A bought outrunner motor has to be fixed to a plywood bulkhead at the bottom of a round foam bore, in an aeroplane built 4,000 times a year. Its own screw holes are hidden under its body, so an adapter is needed.

All positions are from the shaft axis.
- Motor: base 35 mm across, M3 threads 8 mm deep. One pair is 19 mm apart, the other 25 mm apart, on lines that cross at right angles.
- The shaft's end, with an 8 mm collar, stands 6 mm out of the base.
- Bulkhead: flat, 4 mm thick, with four M3 nuts on a 30 mm square and a 12 mm hole through its middle.
- Bore: 50 mm across.
- The motor and adapter go in as a unit, and the last four screws are driven from the propeller's side, past the motor.
- Thrust about 18 N, torque up to 0.44 N m, vibration and heat from the motor.
- The base has air holes midway between the lines of its screws, which should stay largely open.

The bulkhead's nuts lie on two diagonals, and the motor's two pairs of holes can be turned onto the same diagonals. Two crossed arms therefore reach all eight screws, and the open quarters leave the motor's air holes largely free.

I laser-cut the cross from 3 mm 6061-T6, which stays flat under a warm motor, and anodise it. Each arm is 10 mm wide and 49.4 mm long, so the ends guide the motor down the 50 mm bore with 0.3 mm to spare all round. The four outer screws then centre it, as their 3.4 mm holes leave only 0.2 mm of play. Radii of 8 mm fill the inner corners.

The motor's screws enter from the face that lies on the bulkhead, so their heads must be sunk. The countersinks are about 1.65 mm deep and leave 1.35 mm of metal under the heads. With M3 × 8 screws, 5 mm of thread enters the motor.

The outer holes are 21.2 mm from the axis. A 5.5 mm screw head there clears the motor by nearly 1 mm and the bore by as much. A 9 mm hole in the middle passes the collar, and the shaft's end reaches 3 mm into the bulkhead's own hole.

The model, in CadQuery:

```python
"""Cross mount."""

import math
import cadquery as cq

M3_CLEAR, COUNTERSINK = 3.4, 6.7  # ISO 10642 M3
NACELLE_BORE = 50
FIREWALL_PITCH = 30
MOUNT_THICK, MOUNT_ARM, MOTOR_HOLES = 3, 10, (19, 25)  # M3 at 19 and 25, the usual 35 mm outrunner base
FIREWALL_HOLES = [(u * FIREWALL_PITCH / 2, v * FIREWALL_PITCH / 2) for u in (1, -1) for v in (1, -1)]
BASE_HOLES = [(way * pitch / math.sqrt(8), way * lean * pitch / math.sqrt(8)) for pitch, lean in zip(MOTOR_HOLES, (1, -1)) for way in (1, -1)]
countersunk = True

mount = (
    cq.Workplane("XY")
    .slot2D(NACELLE_BORE - 0.6, MOUNT_ARM, 45)
    .extrude(MOUNT_THICK)
    .union(cq.Workplane("XY").slot2D(NACELLE_BORE - 0.6, MOUNT_ARM, -45).extrude(MOUNT_THICK))
    .edges("|Z")
    .filter(lambda e: math.hypot(e.Center().x, e.Center().y) < MOUNT_ARM)
    .fillet(8)
    .pushPoints([(0, 0)])
    .circle(4.5)
    .pushPoints(FIREWALL_HOLES)
    .circle(M3_CLEAR / 2)
    .cutThruAll()
)
if countersunk:
    # sunk from the underside, where the local axes are y, x
    mount = (
        mount.copyWorkplane(cq.Workplane("YX"))
        .pushPoints([(y, x) for x, y in BASE_HOLES])
        .cskHole(M3_CLEAR, COUNTERSINK, 90)
    )

result = mount
```
